- Closes the front of a gauge's aluminium electronics case and joins it to the collar that carries it.
- Datum: the collar's rear face, on its axis; mm, rearwards.
- Collar: 44 diameter at 0, with a 31.9 spigot running on through the cap; four M3 threads at radius 19, 30° above and below horizontal on both sides.
- Case: front end at 5.5, wall 1.6. Section 66 wide: side arcs R23 centred 10 out and 3.5 up, belly R44, top flat 21.5 up between small ears. M3 screw ports 29 to either side, 2 up.
- A rubber seal's 1 mm web lies on the case's rim and wants 20% squeeze.
- A circuit board, 48 wide, 16.5 up, reaches forward to 2.8.
- 100 N across the case's far end, at 92. Case and collar must connect electrically.
- 3,000 a year, plus 3,000 rear caps for the same section and ports, with openings for plug and controls. Tooling money is modest.

Two caps share one outline but need different openings. One die-casting tool makes 6,000 blanks a year in A380, and milling turns half of them into this cap. Here it adds a 32 mm hole for the spigot and four 3.4 mm holes for the collar's screws, whose heads sit inside.

The floor is 2.5 mm thick, which leaves the board 0.3 mm. The walls are 2 mm at the joint and drafted. A land 0.8 mm high stops on the case, so the seal's 1 mm web is squeezed by 20% and no more. The cap is powder coated, but land, collar seat and the faces under the screw heads stay bare to conduct, as must the collar and case faces they meet. The 32 mm hole and the seal's face stay bare too: some 0.07 mm of powder would use up the spigot's 0.05 mm of play a side and add to the seal's squeeze.

The case screws sit in 6 mm bosses, heads sunk 0.5 mm. Pushed upwards at the far end, the case pulls each with 100 x 86.5/18.5/2 = 234 N. The floor must carry that over 14.6 mm to the nearest collar screw; a load test has to confirm it.

CAD program (OpenSCAD, mm):

```openscad
// Front cap.

$fn = 192;

SPIGOT_D = 32;
BOLT_R = 19;
BOLT_ANGLES = [30, 150, 210, 330];
M3_CLEAR = 3.4;
SCREW_SUNK = 0.5;
SINK_D = 6;
SIDE_R = 23;
SIDE_X = 10;
SIDE_Z = 3.5;
BELLY_R = 44;
FLAT_Z = 21.5;
EAR_R = 0.8;
EAR_ANGLE = 55;
EAR_FLANK = 45;
HOUSING_L = 92;
CASE_L = 81;
CAP_STOP = (HOUSING_L - CASE_L) / 2;
PORT_X = 29;
PORT_Z = 2;
PORTS = [[-PORT_X, PORT_Z], [PORT_X, PORT_Z]];
SEAL_GAP = 0.8;
CAP_L = CAP_STOP - SEAL_GAP;
CAP_DRAFT = 3;
CAP_R = 0.5;
CAP_FLOOR = 2.5;
CAP_WALL = 2;
CORE_DRAFT = 7;
LAND_IN = 1;
BOSS_D = 6;
CORE_R = 0.8;

EPS = 0.01;
FILLET_STEPS = 12;

MEET = acos(SIDE_X / (BELLY_R - SIDE_R));  // where side and belly are tangent
SIDE = [SIDE_X, SIDE_Z];
BELLY = [0, SIDE_Z + (BELLY_R - SIDE_R) * sin(MEET)];

function polar(centre, r, a) = centre + r * [cos(a), sin(a)];

function direction(from, to) = atan2(to.y - from.y, to.x - from.x);

// Points along an arc, without its first one.
function arc(centre, r, from, to) =
    let (n = ceil($fn * abs(to - from) / 360))
    [for (i = [1:n]) polar(centre, r, from + (to - from) * i / n)];

// Right half of the belly, from the middle outwards.
function belly(grow) = concat(
    [[0, BELLY.y - BELLY_R - grow]],
    arc(BELLY, BELLY_R + grow, -90, -MEET)
);

// Closes a right half whose first point is on the middle line.
function both_halves(half) = concat(
    half,
    [for (i = [len(half) - 1:-1:1]) [-half[i].x, half[i].y]]
);

// The case's section, grown all round.
function outline(grow = 0) =
    let (
        ear = polar(SIDE, SIDE_R - EAR_R, EAR_ANGLE),
        flat = FLAT_Z + grow,
        tip = polar(ear, EAR_R + grow, 90 + EAR_FLANK)
    )
    both_halves(concat(
        belly(grow),
        arc(SIDE, SIDE_R + grow, -MEET, EAR_ANGLE),
        arc(ear, EAR_R + grow, EAR_ANGLE, 90 + EAR_FLANK),
        [[tip.x - (tip.y - flat) / tan(EAR_FLANK), flat]]
    ));

// Without ears, the corners at the flat are rounded by CAP_WALL at the given inset.
function corner_angle(inset) =
    asin((FLAT_Z - inset - CAP_WALL - SIDE_Z) / (SIDE_R - inset - CAP_WALL));

function corner(inset, grow) =
    let (a = corner_angle(inset))
    arc(polar(SIDE, SIDE_R - inset - CAP_WALL, a), CAP_WALL + grow, a, 90);

function land_outline(grow = 0) = both_halves(concat(
    belly(grow - LAND_IN),
    arc(SIDE, SIDE_R - LAND_IN + grow, -MEET, corner_angle(LAND_IN)),
    corner(LAND_IN, grow)
));

// The hollow goes round the screw bosses, with rounded corners beside them.
function mouth_outline(grow = 0) =
    let (
        port = PORTS[1],
        side_r = SIDE_R - CAP_WALL,
        reach = side_r - CAP_WALL,
        gap = norm(port - SIDE),
        spread = acos((pow(reach, 2) + pow(gap, 2) - pow(BOSS_D / 2 + CAP_WALL, 2))
                      / (2 * reach * gap)),
        low_a = direction(SIDE, port) - spread,
        high_a = direction(SIDE, port) + spread,
        low = polar(SIDE, reach, low_a),
        high = polar(SIDE, reach, high_a),
        low_end = direction(low, port),
        high_start = direction(high, port)
    )
    both_halves(concat(
        belly(grow - CAP_WALL),
        arc(SIDE, side_r + grow, -MEET, low_a),
        arc(low, CAP_WALL + grow, low_a, low_end),
        arc(port, BOSS_D / 2 - grow, low_end + 180, high_start + 180),
        arc(high, CAP_WALL + grow, high_start, high_a),
        arc(SIDE, side_r + grow, high_a, corner_angle(CAP_WALL)),
        corner(CAP_WALL, grow)
    ));

// [height, growth] up a wall that widens upwards, is true to size at CAP_L
// and has its bottom edge rounded by r.
function drafted(bottom, top, angle, r) = concat(
    [for (i = [0:FILLET_STEPS])
        let (a = (90 - angle) * i / FILLET_STEPS)
        [bottom + r * (1 - cos(a)),
         (bottom + r - CAP_L) * tan(angle) - r / cos(angle) + r * sin(a)]],
    [[top, (top - CAP_L) * tan(angle)]]
);

function at_height(z, points) = [for (p = points) [p.x, p.y, z]];

// Skins a stack of sections with equal numbers of points, lowest first.
module loft(sections) {
    n = len(sections[0]);
    last = len(sections) - 1;
    polyhedron(
        points = [for (s = sections) each s],
        faces = concat(
            [[for (i = [0:n - 1]) i]],
            [[for (i = [n - 1:-1:0]) last * n + i]],
            [for (k = [0:last - 1], i = [0:n - 1])
                [k * n + i, (k + 1) * n + i, (k + 1) * n + (i + 1) % n]],
            [for (k = [0:last - 1], i = [0:n - 1])
                [k * n + i, (k + 1) * n + (i + 1) % n, k * n + (i + 1) % n]]
        ),
        convexity = 6
    );
}

// Bears on the case all round and limits the seal's squeeze.
module land() {
    loft([for (z = [CAP_L - EPS, CAP_STOP])
        at_height(z, land_outline((CAP_L - z) * tan(CAP_DRAFT)))]);
}

module hollow() {
    loft([for (s = drafted(CAP_FLOOR, CAP_STOP + EPS, CORE_DRAFT, CORE_R))
        at_height(s[0], mouth_outline(s[1]))]);
}

// Both caps are milled from this casting. Its outer face is z = 0.
module cap_casting() {
    difference() {
        union() {
            loft([for (s = drafted(0, CAP_L, CAP_DRAFT, CAP_R))
                at_height(s[0], outline(s[1]))]);
            land();
        }
        hollow();
    }
}

module through_hole(d) {
    translate([0, 0, -1])
        cylinder(h = CAP_STOP + 2, d = d);
}

module screw_hole() {
    through_hole(M3_CLEAR);
    translate([0, 0, -1])
        cylinder(h = SCREW_SUNK + 1, d = SINK_D);
    translate([0, 0, SCREW_SUNK])
        cylinder(h = SINK_D / 2, r1 = SINK_D / 2, r2 = 0);
}

module cap_blank() {
    difference() {
        cap_casting();
        for (p = PORTS)
            translate(p) screw_hole();
    }
}

difference() {
    cap_blank();
    through_hole(SPIGOT_D);
    for (a = BOLT_ANGLES)
        translate(BOLT_R * [cos(a), sin(a)]) through_hole(M3_CLEAR);
}
```
